Each of the two drive shafts in a microscope's slide mover turns in one of these, where it leaves an aluminium housing towards its knob. Distances are from the housing's face.

- Shaft: steel, 2.97 mm. Play about 0.03 mm on the diameter, since it shows up as lost motion.
- Housing: a 4.8 mm seat, bored to H6 (4.800 to 4.808 mm), 4.8 mm deep. The shaft's 4.4 mm teeth go in through it first.
- A steel collar, 4.4 mm across, turns with the shaft between 4.0 and 4.8 mm inside. A spring holds it against this part with 20 N.
- The knob's thrust washer, 7 mm across, bears on the outer end, 5.3 mm outside the face.
- Loads: 30 N across the shaft, 30.5 mm outside the face; 160 N along the shaft, pushing this part out of the housing.
- Greased for life; 3,000 a year.

Steel bears on this part at the bore and at both ends, so I turn it from free-cutting brass, which runs well against steel in grease. It is blackened.

It has two diameters. A spigot 4.825 mm across and 4 mm long presses into the 4.8 mm seat, leaving the last 0.8 mm of the seat for the collar. The spigot is turned to h6 (4.817 to 4.825 mm), so it is 0.009 to 0.025 mm tight. Outside, a 6 mm body 5.3 mm long stops against the housing's face, so the shoulder sets the depth and no gauge is needed at the press.

The bore is turned 3.0 mm right through and gives 9.3 mm of bearing. At the tightest, pressing closes it by about 0.01 mm inside the spigot, which leaves about 0.02 mm of play there, and the shaft still turns. The outer 5.3 mm matters most: it brings the support closer to the knob, so a 30 N press acts 25.2 mm from the sleeve's mouth and not 30.5 mm.

A 0.3 mm chamfer leads the spigot into its seat. Only the press fit resists the 160 N that pushes outward, so a push-out test has to prove it.

The part in FreeCAD (millimetres):

```python
"""Bearing sleeve."""

import FreeCAD as App
import Part
from FreeCAD import Vector

LEAD_IN = 0.3
SHAFT_D = 3
SEAT_D = 4.8
PRESS = 0.025
SLEEVE_D = 6
SLEEVE_L = 5.3
SPIGOT_L = 4


def turned(steps, ends=(0, 0)):
    """A round piece along z from (diameter, from, to) steps, with chamfered ends."""
    cylinders = [Part.makeCylinder(d / 2, z1 - z0, Vector(0, 0, z0)) for d, z0, z1 in steps]
    piece = cylinders[0].multiFuse(cylinders[1:]).removeSplitter()
    for z, size in zip((steps[0][1], steps[-1][2]), ends):
        if size:
            rim = [e for e in piece.Edges
                   if isinstance(e.Curve, Part.Circle) and abs(e.CenterOfMass.z - z) < 1e-4]
            piece = piece.makeChamfer(size, rim)
    return piece


sleeve = turned([(SLEEVE_D, -SLEEVE_L, 0), (SEAT_D + PRESS, 0, SPIGOT_L)], (0, LEAD_IN))
hole = Part.makeCylinder(SHAFT_D / 2, SLEEVE_L + SPIGOT_L + 2, Vector(0, 0, -SLEEVE_L - 1))

result = sleeve.cut(hole)
Part.show(result)
```
